- Carries the vacuum units and the safety relay in a facade robot's right bay. Datum: the middle of the tray, x outward, z up.
- It lies on the front of three cross members at z -480, 0 and 480, each 20 high, with tapping screws 4.2 at x ±55. The bay is 162 wide.
- At z ±480 an axle block presses on it from the front, with M6 screws at x ±8.
- Units on its back, with M4 screws:
  - pump: x -34 ±36, z -390 ±30
  - vent valve: x 43 ±24, z -320
  - water trap: x -18 ±24, z -154
  - manifold: x 38 ±24, z -75
  - relay: x ±30, z 80 ±57
- The units weigh 1.4 kg together. Wet air; low mass wanted.
- 50 a year.

With 1.4 kg spread over three supports, a flat sheet is enough. I take 2 mm 5052-H32, laser cut to 156 × 1,000 mm. That leaves 3 mm to each side of the bay and runs 10 mm past the outer cross members.

Two millimetres is too thin to tap for M4, so fourteen 5.4 mm holes take clinch nuts. The screws then go in from the back without a spanner in front. The sheet is anodised before the nuts are pressed in.

Six 4.5 mm holes fasten the tray. Four of 6.6 mm let the axle blocks' screws through, so the blocks clamp its ends as well.

Four windows with 12 mm corners lie between the fastenings. They take out 0.32 kg and leave about 0.5 kg.

The part in OpenSCAD (millimetres):

```openscad
// Right tray, seen from the front, about its middle. Its y is the brief's z; its back lies on z = 0.

$fn = 96;

SIDES = [-1, 1];  // left, right
CLEAR_M4 = 4.5;
CLEAR_M6 = 6.6;
HALF_W = 261;
WALL = 2.9;
AXLE_Z = [340, 1300];
TUBE_W = 20;
SHELL_PLAY = 0.1;
INSET = WALL + SHELL_PLAY;
FRAME_HALF = HALF_W - INSET;
SIDE_RAIL_X = FRAME_HALF - TUBE_W / 2;
INNER_RAIL_X = 66;
BAY_X = (SIDE_RAIL_X + INNER_RAIL_X) / 2;
RUNG_Z = [AXLE_Z[0], 820, AXLE_Z[1]];
TRAY_T = 2;
TRAY_W = 156;
TRAY_SCREW_X = 55;
CLINCH_HOLE = 5.4;
TRAY_L = AXLE_Z[1] - AXLE_Z[0] + 2 * TUBE_W;
BLOCK_BOLT = 8;
PAIR = [[-24, 0], [24, 0]];
PUMP_HOLES = [for (x = [-36, 36], y = [-30, 30]) [x, y]];
UNITS = [
    [[123, 430], PUMP_HOLES],  // Vacuum pump
    [[139, 666], PAIR],        // Trap
    [[200, 500], PAIR],        // Vent valve
    [[195, 745], PAIR],        // Vacuum manifold
    [[BAY_X, 900], [for (x = [-30, 30], y = [-57, 57]) [x, y]]],  // Safety relay
];
TRAY_WINDOWS = [
    [BAY_X, 1126, 124, 296],
    [BAY_X, 585, 124, 110],
    [122, 745, 54, 100],
    [199, 420, 40, 100],
];  // x, z, wide, high

function own(x, z) = [x - BAY_X, z - RUNG_Z[1]];

module rounded_rectangle(w, h, r) {
    offset(r = r)
        square([w - 2 * r, h - 2 * r], center = true);
}

// Where units are screwed to the back of the tray.
module clinch_holes() {
    for (unit = UNITS, hole = unit[1])
        translate(own(unit[0][0] + hole[0], unit[0][1] + hole[1]))
            circle(d = CLINCH_HOLE);
}

linear_extrude(height = TRAY_T)
    difference() {
        rounded_rectangle(TRAY_W, TRAY_L, 6);
        for (window = TRAY_WINDOWS)
            translate(own(window[0], window[1]))
                rounded_rectangle(window[2], window[3], 12);
        clinch_holes();
        for (s = SIDES, z = RUNG_Z)
            translate([s * TRAY_SCREW_X, z - RUNG_Z[1]])
                circle(d = CLEAR_M4);
        for (s = SIDES, z = AXLE_Z)
            translate([s * BLOCK_BOLT, z - RUNG_Z[1]])
                circle(d = CLEAR_M6);
    }
```
